Background: a toy dog's left ear is a hollow cap, open toward the head. This part closes it and holds it on the head, without turning, under a 90 N pull.

Requirements, in mm, from the flat on the head, z outward:

- Head: wall 2.2 thick, with a hexagonal hole 9.2 across flats, square to the flat. Inside there is room for a 12 mm washer and a 2.2 × 6.5 tapping screw.
- Blue ring between head and ear: bore 19, top 4.2 above the flat, 1.3 thick there.
- Ear: its plane, like the ring's top, is toed 5° to the flat and comes nearer to the head toward +x. Its pivot axis, square to that plane, meets the flat at the hexagon's centre, and the heights of ring and ear are measured along it. Its open rim lies 5.4 above the flat, with walls 1.5 thick. Over the pivot its hollow is 11 wide and reaches 12.4 above the flat. Outline corners from the pivot (x, y, radius): (−12.5, −19.5, 12.3), (20, −4.5, 40), (48.5, 36, 24), (46.5, 57.5, 9.5), (19, 50.5, 30), (0.5, 35, 9), (9.8, 16.3, 5), (−12.5, 9.4, 12.2).
- Yearly quantity: 200,000.

Between the ring's top and the ear's rim there is 1.2 mm, and the liner's plate fills it. A lip enters the ear by 1.2 mm with 0.1 to 0.2 mm of play, centres the liner and gives the glue a wall to hold.

On the other side a solid disc, 18.8 mm wide at its top, sits in the ring's bore and stands on the head's flat, where it is 17.7 mm wide. From it a hexagonal peg, about 9 mm across flats, goes through the head and stops the ear from turning. The peg ends 0.2 mm beyond the inner wall, so the screw tightens its washer on the peg and does not crush the shell.

A 2.2 × 6.5 screw would have about 3.9 mm of full thread in the peg. At 90 N along the peg that is 90 / (π × 2.2 × 3.9) = 3.3 MPa of shear, which is low for ABS. But a pull at the ear's tip, 69 mm from the peg, pries. If the disc ended in the ring's bore, the plate would turn over its edge on the ring, 11.5 mm behind the peg. The screw would then bear 90 × (69 + 11.5) / 11.5 = 630 N and the thread 23 MPa, about all that ABS can take. Nor could the ring bear the 540 N under that edge. Its top reaches 5.8 mm inward from its outer wall, and even spread over half the ring the load would bend it at 6 × 540 × 5.8 / (54 × 1.3²) = 206 MPa, five times what ABS can take.

So the disc goes on down to the head's flat, and the ear pries on the head and not on the ring, 8.8 mm behind the peg. The screw then bears 90 × (69 + 8.8) / 8.8 = 796 N. For that a 6 mm boss carries the peg on into the hollow ear, to 10 mm above the flat, and the screw's hole ends 9 mm above it. Two fittings are asked of the designer of the assembly: a 2.2 × 13 screw in place of the 2.2 × 6.5, and a washer 2 mm thick, since one of 0.8 mm would bend; the head has room for both. Then 9.2 mm of full thread holds, at 796 / (π × 2.2 × 9.2) = 12.5 MPa, a little over half of what ABS can take. With the 2.2 × 6.5 screw it would be 796 / (π × 2.2 × 3.9) = 29.5 MPa and the thread would strip, so the ear does not hold 90 N at its tip until both fittings are changed. The glued lip is the joint to test, and with it the head's wall round the hole, both with the pull at the tip.

The ear is toed by 5°, so the part is moulded along the peg, and the sides of the lip and the disc lean by 7° to draw on that line. With the plate the disc is about 5.4 mm thick, so it cools slowly and sinks a little in the middle, where the ring and the ear hide it.

The model, in FreeCAD:

```python
"""Left ear liner."""

import math
import FreeCAD as App
import Part
from FreeCAD import Vector

SMALL_PILOT = 1.75
PIN_DRAFT = 0.6
EAR_AT, EAR_LEAN, EAR_TOE = (1, 50.4, 60), 10, 5
EAR = [(-12.5, -19.5, 12.3), (20, -4.5, 40), (48.5, 36, 24), (46.5, 57.5, 9.5), (19, 50.5, 30), (0.5, 35, 9), (9.8, 16.3, 5), (-12.5, 9.4, 12.2)]
EAR_T = 5.6
EAR_WALL = 1.4
EAR_HEX = 9
EAR_SEAT, EAR_SEAT_WALL = -8.2, 2.2  # the flat on the head under the ring
RING_BORE = 19
RING_TOP = -4


def tan(angle):
    return math.tan(math.radians(angle))


def polar(r, angle):
    return r * math.cos(math.radians(angle)), r * math.sin(math.radians(angle))


def outline(points, inset=0.0, z=0.0):
    """A closed wire through corners (x, y) or (x, y, radius), moved inward by inset."""
    corners = [Vector(p[0], p[1], z) for p in points]
    count = len(corners)
    hand = math.copysign(1, sum(corners[k - 1].cross(corners[k]).z for k in range(count)))
    runs = []
    for k in range(count):
        a = (corners[k] - corners[k - 1]).normalize()
        b = (corners[(k + 1) % count] - corners[k]).normalize()
        turn = math.atan2(a.cross(b).z, a.dot(b))
        inward = Vector(-(a + b).y, (a + b).x, 0).normalize() * hand
        corner = corners[k] + inward * (inset / math.cos(turn / 2))
        r = max(points[k][2] - inset * hand * math.copysign(1, turn), 0.2) if len(points[k]) > 2 else 0
        leg, bulge = r * abs(math.tan(turn / 2)), r * (1 / math.cos(turn / 2) - 1)
        runs.append((corner - a * leg, corner + (b - a).normalize() * bulge, corner + b * leg) if r else (corner,))
    edges = []
    for k, run in enumerate(runs):
        if len(run) > 1:
            edges.append(Part.Arc(*run).toShape())
        edges.append(Part.LineSegment(run[-1], runs[(k + 1) % count][0]).toShape())
    return Part.Wire(edges)


def hexagon(across, corner=30):
    return [polar(across / math.sqrt(3), corner + 60 * k) for k in range(6)]


def prism(points, z0, z1, draft=1.0, inset=0.0):
    """The outline raised from z0 to z1, narrowing on its way by the draft."""
    return Part.makeLoft([outline(points, inset, z0), outline(points, inset + abs(z1 - z0) * tan(draft), z1)], True, True)


def post(at, d, z0, z1, flare=0.0):
    """A round of diameter d at z0, which widens toward z1 by the flare."""
    base, axis = Vector(at[0], at[1], z0), Vector(0, 0, z1 - z0)
    length = abs(z1 - z0)
    if flare:
        return Part.makeCone(d / 2, d / 2 + length * tan(flare), length, base, axis)
    return Part.makeCylinder(d / 2, length, base, axis)


def cored(at, d, mouth, floor):
    """A hole with the least draft, of diameter d half way down."""
    return post(at, d + abs(floor - mouth) * tan(PIN_DRAFT), mouth, floor, -PIN_DRAFT)


def frame(origin, x_dir, z_dir):
    """The placement with its origin and its x and z axes as given."""
    return App.Placement(origin, App.Rotation(x_dir, z_dir.cross(x_dir), z_dir, "ZXY"))


LEFT_EAR = frame(Vector(EAR_AT[0], -EAR_AT[1], EAR_AT[2]), Vector(1, tan(EAR_TOE), 0), Vector(tan(EAR_TOE), -1, tan(EAR_LEAN)))
LEFT_SEAT = frame(LEFT_EAR.multVec(Vector(0, 0, EAR_SEAT)), Vector(1, 0, 0), Vector(0, -1, tan(EAR_LEAN)))


def make_left_ear_liner():
    """Drawn on the head's flat, along its peg."""
    half, ear = EAR_T / 2, (LEFT_SEAT.inverse() * LEFT_EAR).toMatrix()
    plate = prism(EAR, -half, RING_TOP, 30, 0.4).transformed(ear)
    lip = prism(EAR, -half - 0.2, -half + 1.2, 7, EAR_WALL + 0.2).cut(prism(EAR, -half, 0, -7, EAR_WALL + 1.55))
    liner = plate.fuse(lip.transformed(ear)).removeSplitter()
    # disc, which stands on the head's flat
    disc = post((0, 0), RING_BORE - 0.2, RING_TOP + 0.2, EAR_SEAT - 1, -7).transformed(ear)
    disc = disc.cut(post((0, 0), 2 * RING_BORE, 0, -3))
    liner = liner.fuse(disc).removeSplitter()
    # peg, and the boss that carries it on into the ear
    peg = prism(hexagon(EAR_HEX + 0.1), RING_TOP - EAR_SEAT, -EAR_SEAT_WALL - 0.2, PIN_DRAFT)
    boss = post((0, 0), 6, 10, 4, PIN_DRAFT)
    liner = liner.fuse([peg, boss]).removeSplitter()
    # for a screw 2.2 x 13 under a 2 mm washer
    return liner.cut(cored((0, 0), SMALL_PILOT, -3, 9)).removeSplitter()


result = make_left_ear_liner()
Part.show(result)
```
